In a robot gripper, this part turns a finger's crank from a hardened, greased worm. From its 4 mm pivot pin, with x pointing outward and y toward the fingertips, the worm's axis runs along y at x = -30.6 mm; the worm has one right-hand start, 3.93 mm axial pitch, 9.98 mm pitch radius and 25° flanks, and pushes with 605 N, or twice that if the other finger is idle. Two crank plates with 13 mm round hubs lie 8 mm apart on the pivot, which has bushes of 5.5 mm outside diameter, and a 4 mm pin 14 mm out drives them. That pin points to -7.4° when open and swings 46° toward the tips. A fixed 4 mm pin at 13 mm, 126°, must stop the motion 1.5° past open. The slot is 13.4 mm wide. Two rubber seals in it wipe the plates' hubs and this part between them, at 98 to 107° and at -98 to -107°, and must find a round 13 mm hub there through the whole swing. 4,000 are needed a year.

Sliding against a hard worm calls for bronze. The pitch radius left over is 30.6 - 9.98 = 20.6 mm, which at module 1.25 makes a 33-tooth wheel. The crank turns only 47.5°, so I keep five teeth and cut the rest away; the line to the worm stays within their five pitches, 54.5°, at both ends. At the stop it lies 2° past the last tooth's flank, but that tooth is still in mesh.

The teeth are hobbed hollow to the worm, so they touch along a line and not at a point. They are 10 mm wide, while the body between the crank plates is 8 mm; the step lies 7 mm from the pivot, clear of the 6.5 mm hubs. With 605 N at the tip of one tooth, root bending is about 605 × 2.8 × 6 / (10 × 2.97²) = 115 MPa, and 230 if one finger takes everything. Cast tin bronze yields at about 150 MPa, so the wheel must be cut from drawn phosphor bronze with a proof stress of at least 300 MPa.

A broad neck joins the teeth to the hub, with a rounded seat in its edge for the stop pin. A short tail opposite carries the drive pin's press hole. Counted from that pin, the seals sweep the hub from 59 to 116° and from 214.4 to 271°. The neck's 1.6 mm fillets end at 117° and 213.5°, and the tail's at 44° to either side, so the seals find the hub round, with about 1° to spare.

The model, in CadQuery:

```python
"""Worm wheel. Its teeth are hollowed to the worm and touch it along a line. At the strongest grip one tooth has 115 MPa at its root,
and 230 if one finger takes it all. The origin is the pivot, in the middle of the width; x runs through the drive pin, and so points to -7.4 degrees
when the finger is open. The knuckles are the two crank plates"""

import math
import cadquery as cq


def cos(a):
    return math.cos(math.radians(a))


def sin(a):
    return math.sin(math.radians(a))


def tan(a):
    return math.tan(math.radians(a))


def circle_of(radius, angles):
    return [(radius * cos(a), radius * sin(a)) for a in angles]


PIN_PRESS = 0.02
KNUCKLE_AT = (30.6, 54.9)
CRANK_ANGLE = -7.4
OVERRUN = 1.5
DRIVE_PIN = (14, 0)
HUB_R = 6.5
TAIL_R = 4
WHEEL_T = 8
STOP_PIN_R, STOP_PIN_ANGLE = 13, 126  # from the knuckle's pivot
PIVOT = 4
INNER_W = 39
BUSH_D = 5.5
MODULE, TEETH, FLANK, BACKLASH = 1.25, 33, 25, 0.15
SECTOR, FIRST_TOOTH = 5, {"right": 12.9, "left": 13.4}  # the worm's far side is half a tooth on
WHEEL_R, WHEEL_RIM = MODULE * TEETH / 2, MODULE * (TEETH / 2 + 1.8)
SECTOR_T, SECTOR_X, WHEEL_NECK = 10, -7, (126, 206)  # the toothed part's width, where it begins, and its angles at the hub
WORM_R = KNUCKLE_AT[0] - WHEEL_R
WORM_LEAD = math.pi * MODULE
HELIX = math.degrees(math.atan(WORM_LEAD / (2 * math.pi * WORM_R)))


def bar(a, b, r):
    """A round-ended bar from a to b, as wide as the toothed part."""
    dx, dy = b[0] - a[0], b[1] - a[1]
    return (
        cq.Workplane("XY")
        .center(a[0] + dx / 2, a[1] + dy / 2)
        .slot2D(math.hypot(dx, dy) + 2 * r, 2 * r, math.degrees(math.atan2(dy, dx)))
        .extrude(SECTOR_T / 2, both=True)
    )


def disc(r):
    return cq.Workplane("XY").circle(r).extrude(SECTOR_T / 2, both=True)


def tooth_gaps(side):
    return [(FIRST_TOOTH[side] + k - 0.5) * 360 / TEETH for k in range(SECTOR + 1)]


def wheel_blank(side):
    """A sector on a broad neck about the knuckle's pivot, with a seat for the stop pin, a hub for the seals,
    and a tail for the pin that drives the knuckle."""
    gaps, play = tooth_gaps(side), 0.1
    seat = STOP_PIN_ANGLE + OVERRUN - CRANK_ANGLE - math.degrees(play / STOP_PIN_R)
    edges = [circle_of(HUB_R, WHEEL_NECK), *(circle_of(r, (gaps[0], gaps[-1])) for r in (WHEEL_R - 2 * MODULE, 2 * WHEEL_R))]
    return (
        cq.Workplane("XY")
        .polyline([first for first, _ in edges] + [last for _, last in edges[::-1]])
        .close()
        .extrude(SECTOR_T / 2, both=True)
        .intersect(disc(WHEEL_RIM))
        .union(disc(HUB_R))
        .union(bar((0, 0), DRIVE_PIN, TAIL_R))
        # the re-entrant corners, where the neck and the tail meet the hub
        .edges("|Z")
        .filter(lambda e: abs(math.hypot(e.Center().x, e.Center().y) - HUB_R) < 0.01)
        .fillet(1.6)
        .cut(bar(*circle_of(STOP_PIN_R, (seat, seat - 6)), PIVOT / 2 + play))
    )


def throat(z):
    """How far the worm's flanks fall back, so far from the wheel's middle."""
    return WORM_R - math.sqrt(WORM_R**2 - z**2)


def tooth_gap(shift):
    """The room between two involute teeth, about +x."""
    base, involute = WHEEL_R * cos(FLANK), lambda a: math.tan(a) - a
    radii = [WHEEL_R + shift + MODULE * k for k in (-1.25, -0.6, 0, 0.6, 1.2)]
    half = (math.pi * MODULE / 2 + BACKLASH - 2 * shift * tan(FLANK)) / (2 * WHEEL_R)
    angles = [half + involute(math.acos(min(base / r, 1))) - involute(math.radians(FLANK)) for r in radii]
    upper, lower = [[(r * math.cos(a), side * r * math.sin(a)) for r, a in zip(radii, angles)] for side in (1, -1)]
    return cq.Workplane("XY").spline(upper).lineTo(*lower[-1]).spline(lower[::-1]).close().val()


side = "right"

reach = SECTOR_T / 2 + 0.5
gap = cq.Solid.makeLoft([
    tooth_gap(throat(z)).moved(cq.Location((0, 0, z), (0, 0, 1), math.degrees(z * tan(HELIX) / WHEEL_R)))
    for z in (-reach, -reach / 2, 0, reach / 2, reach)
])

# the seats of the knuckles
knuckle_seat = (
    cq.Workplane("XY")
    .box(2 * WHEEL_R, 2 * WHEEL_R, SECTOR_T, centered=(False, True, False))
    .translate((SECTOR_X, 0, WHEEL_T / 2))
)
worm = (
    cq.Workplane("XZ")
    .moveTo(WHEEL_R + MODULE + WORM_R, 0)
    .circle(WORM_R)
    .revolve(360, (0, 0, 0), (0, 1, 0))
)

wheel = wheel_blank(side).cut(knuckle_seat).cut(knuckle_seat.mirror("XY")).cut(worm)
for a in tooth_gaps(side):
    wheel = wheel.cut(cq.Workplane(obj=gap.moved(cq.Location((0, 0, 0), (0, 0, 1), a))))

for point, d in ((DRIVE_PIN, PIVOT - PIN_PRESS), ((0, 0), BUSH_D)):
    wheel = wheel.cut(cq.Workplane("XY").moveTo(*point).circle(d / 2).extrude(INNER_W, both=True))

result = wheel
```
